A side cover on a driverless vehicle is pulled off by hand, without tools. It rests on four steel discs that stand out from the chassis. This piece links the cover to the disc at its upper front.

- The disc is 14 mm in diameter and 5 mm thick, with its axis level and square to the vehicle's side. Datum: the centre of its outer face.
- The cover is 3 mm ABS. Its inside lies about 14 mm outward of the datum. It leans inward by about 8° toward the front and about 8° toward the top.
- A round magnet, 12 × 3 mm, must touch the disc.
- The disc carries the cover, at worst its whole 5 N. The cover may not slide in its own plane, but must swing off at an angle.
- Free room round the disc: 40 mm in diameter.
- 40 a year.

One end has to match a surface that leans two ways, and only 40 are needed, so I print it. ABS bonds to the ABS cover.

It is a 22 mm round pad. Its outer end is cut to the cover's inside, less 0.05 mm for glue. At the other end a rim reaches 4 mm over the steel disc and carries the cover's weight, so the magnet only has to pull.

The socket tapers from 18 mm at the mouth to 14.8 mm at its floor. That leaves 0.4 mm round the disc when seated, yet lets the cover swing off without catching. 

The magnet's pocket is 12.2 mm wide and 3 mm deep, so the magnet lies flush with the socket's floor and meets the disc. The pad prints standing on its rim, with support in the socket that is picked out.

The model, in CadQuery:

```python
"""Front pad."""

import math

import cadquery as cq

FAR = 500  # reach of a cut that goes through everything
HULL = [(60, 304, 222, 256, 256, 222, 255, 302), (250, 298, 211, 248, 242, 209, 257, 298), (500, 278, 185, 226, 203, 184, 252, 287)]
HULL_CORNER = 10
WALL = 3
SIDE_POST = 50
KEEPER_D = 14
KEEPER_T = 5
SIDE_POSTS = {"front": (-150, 378), "rear": (188, 378), "lower": (-150, 205), "heel": (188, 166)}
PAD_D, PAD_RIM, PAD_MOUTH, MAGNET_D, MAGNET_T = 22, 4, 18, 12, 3
SHEET_T = 3
BULKHEAD_X = 140
BAY_X = BULKHEAD_X + SHEET_T


def outline_of(z, nose, front_x, front_y, flank, rear_x, rear_y, tail, inset, corner):
    """The outline of the base: four arcs that meet in corners."""
    ends = [(-front_x, -front_y), (front_x, -front_y), (rear_x, rear_y), (-rear_x, rear_y)]
    middles = [(0, -nose), (flank, 0), (0, tail), (-flank, 0)]
    arcs = [
        cq.Edge.makeThreePointArc(cq.Vector(start), cq.Vector(middle), cq.Vector(end))
        for start, middle, end in zip(ends, middles, ends[1:] + ends[:1])
    ]

    # Each corner's centre lies at the corner radius inside both of its arcs.
    points = []
    for arc, following in zip(arcs, arcs[1:] + arcs[:1]):
        a, b = arc.arcCenter(), following.arcCenter()
        radius_a, radius_b = arc.radius() - corner, following.radius() - corner
        distance = (b - a).Length
        way = (b - a).normalized()
        along = (distance**2 + radius_a**2 - radius_b**2) / (2 * distance)
        aside = math.sqrt(radius_a**2 - along**2)
        center = a + way * along + cq.Vector(-way.y, way.x, 0) * aside
        points += [center + (center - c).normalized() * (corner - inset) for c in (a, b)]

    outline = (
        cq.Workplane("XY", origin=(0, 0, z))
        .moveTo(points[-1].x, points[-1].y)
        .threePointArc((0, inset - nose), (points[0].x, points[0].y))
    )
    for point in points[1:]:
        outline = outline.tangentArcPoint((point.x, point.y), relative=False)
    return outline.close().val()


def hull(inset):
    outlines = [outline_of(*row, inset=inset, corner=HULL_CORNER) for row in HULL]
    return cq.Workplane(obj=cq.Solid.makeLoft(outlines))


which = "front"

y, z = SIDE_POSTS[which]
pad = (
    cq.Workplane("YZ", origin=(-PAD_RIM, 0, 0))
    .circle(PAD_D / 2)
    .extrude(PAD_RIM + FAR)
    .intersect(hull(WALL + 0.05).translate((-BAY_X - SIDE_POST - KEEPER_T, -y, -z)))
)

# A tapered rim goes over the keeper, so that the cover can't slide but can swing off; glued in place on the vehicle.
rim = (
    cq.Workplane("XY")
    .polyline([(0, 0), (0, KEEPER_D / 2 + 0.4), (-PAD_RIM, PAD_MOUTH / 2), (-PAD_RIM, 0)])
    .close()
    .revolve(360, (0, 0, 0), (1, 0, 0))
)
magnet = cq.Workplane("YZ").circle((MAGNET_D + 0.2) / 2).extrude(MAGNET_T)

result = pad.cut(rim).cut(magnet)
```
